Needed: 200,000 top closures a year for a wet-stored laboratory column. The closure is loosened to vent, may stay on during a spin, and is then removed for pipetting. Depths are in mm below the neck's rim.

- Neck thread: round, 18.2 × 1.5, two starts, from 1.5 to 8.2.
- A plain band of Ø18.2 under the thread, from 8.2 to 9.0, carries the neck's gates and must stay clear of the closure.
- Neck bore: Ø15.4 or more down to 2.0, narrowing to a smooth land of Ø14.8 from 2.6 to 4.0.
- A collection tube's rim lies at 12.9 and must stay clear.
- Hold 0.3 bar for 30 seconds when shut.
- Vent within half a turn, and come off in about two.
- Need no more than 0.4 N m from gloved fingers.
- Resist buffer and ethanol.

One moulding in polypropylene can be thread, grip and seal, so no liner is needed.

The seal is a lip 4 mm long and 0.55 mm thick. Its Ø15.0 presses into the Ø14.8 land, a strain of 0.2/15 = 1.3%. Its end tapers to lead it in. After a rise of 1.05 mm, a third of a turn at a 3 mm lead, it has left the land. The roof, 1.3 mm thick, meets the rim and stops the cap.

The mouth ends 9.5 mm below the rim, 3.4 mm clear of the tube. Outside, 36 shallow flutes give grip above a plain band, and they run along the mould's pull.

The threaded core has to unscrew while the cap stands still. Eighteen notches inside the mouth, 0.5 mm deep, let a toothed ring in the mould hold it.

The part in CadQuery (millimetres):

```python
"""Screw cap; heights from its mouth, so the neck's rim lies at 9.5, against the ceiling."""

from math import radians, tan
import cadquery as cq

DRAFT = 0.6  # degrees
TAPER = 2 * tan(radians(DRAFT))  # the same, on a diameter
LEAD_IN, BREAK, ROOT_R = 0.5, 0.2, 0.3
MOUTH_H = 2
LAND_D = 14.8
NECK_D, NECK_PITCH, NECK_STARTS, NECK_TURNS, NECK_LAND = 18.2, 1.5, 2, 2, 1.5  # neck thread
NECK_LEAD = NECK_STARTS * NECK_PITCH
CAP_D, CAP_H, CAP_EDGE, CAP_BAND = 21.5, 10.8, 1.4, 1.5
CAP_RIBS, CAP_FLUTE_R, CAP_FLUTE_DEPTH = 36, 0.6, 0.25
CAP_ROOF, CAP_MOUTH_D = 1.3, 19.4
LIP_H, LIP_STRAIGHT, LIP_WALL, LIP_PRESS = 4, 3.3, 0.55, 0.2  # sealing lip, free after a third of a turn
NOTCHES, NOTCH_W, NOTCH_H, NOTCH_DEPTH = 18, 1.2, 0.8, 0.5  # inside the mouth; they hold the cap while its core unscrews
CEILING_Z = CAP_H - CAP_ROOF
CAP_RELIEF = CEILING_Z - NECK_LAND - NECK_TURNS * NECK_LEAD


def half_section(*outline):
    """Outline through (diameter, height) points, to revolve about Z."""
    return cq.Workplane("XZ").polyline([(d / 2, z) for d, z in outline]).close()


def rim(part, z, *diameters):
    """The round edges of the given diameters at height z."""
    return part.edges("%CIRCLE").filter(
        lambda e: abs(e.Center().z - z) < 0.01 and any(abs(2 * e.radius() - d) < 0.01 for d in diameters))


top_d, lip_d = CAP_D - TAPER * (CAP_H - CAP_BAND), LAND_D + LIP_PRESS
lip_root, lip_bore = lip_d + TAPER * MOUTH_H, lip_d - 2 * LIP_WALL

# Shell with a plain band and a threaded bore
cap = half_section(
    (CAP_MOUTH_D, 0), (CAP_D, 0), (CAP_D, CAP_BAND), (top_d, CAP_H), (0, CAP_H),
    (0, CEILING_Z), (NECK_D, CEILING_Z), (NECK_D, CAP_RELIEF), (CAP_MOUTH_D, CAP_RELIEF - LEAD_IN),
).revolve(360, (0, 0, 0), (0, 1, 0))
cap = rim(cap, CAP_H, top_d).fillet(CAP_EDGE)

# Sealing lip with its lead-in
lip = half_section(
    (lip_root, CEILING_Z), (lip_d, CEILING_Z - MOUTH_H), (lip_d, CEILING_Z - LIP_STRAIGHT), (lip_d - 2 * BREAK, CEILING_Z - LIP_H),
    (lip_bore, CEILING_Z - LIP_H), (lip_bore - BREAK, CEILING_Z),
).revolve(360, (0, 0, 0), (0, 1, 0))
cap = cap.union(lip)
cap = rim(cap, CEILING_Z, NECK_D, lip_bore - BREAK).fillet(ROOT_R)
cap = rim(cap, CEILING_Z, lip_root).fillet(BREAK)

# Flutes between the grip ribs
flutes = (
    cq.Workplane("XY", origin=(0, 0, CAP_BAND))
    .polarArray(CAP_D / 2 + CAP_FLUTE_R - CAP_FLUTE_DEPTH, 0, 360, CAP_RIBS)
    .circle(CAP_FLUTE_R)
    .extrude(CAP_H, taper=-DRAFT)
)
cap = cap.cut(flutes)

# Notches for the mould's holding ring
notches = (
    cq.Workplane("XY")
    .polarArray(CAP_MOUTH_D / 2, 180 / NOTCHES, 360, NOTCHES)
    .rect(2 * NOTCH_DEPTH, NOTCH_W)
    .extrude(NOTCH_H)
    .edges("|Z")
    .fillet(BREAK)
)
result = cap.cut(notches)
```
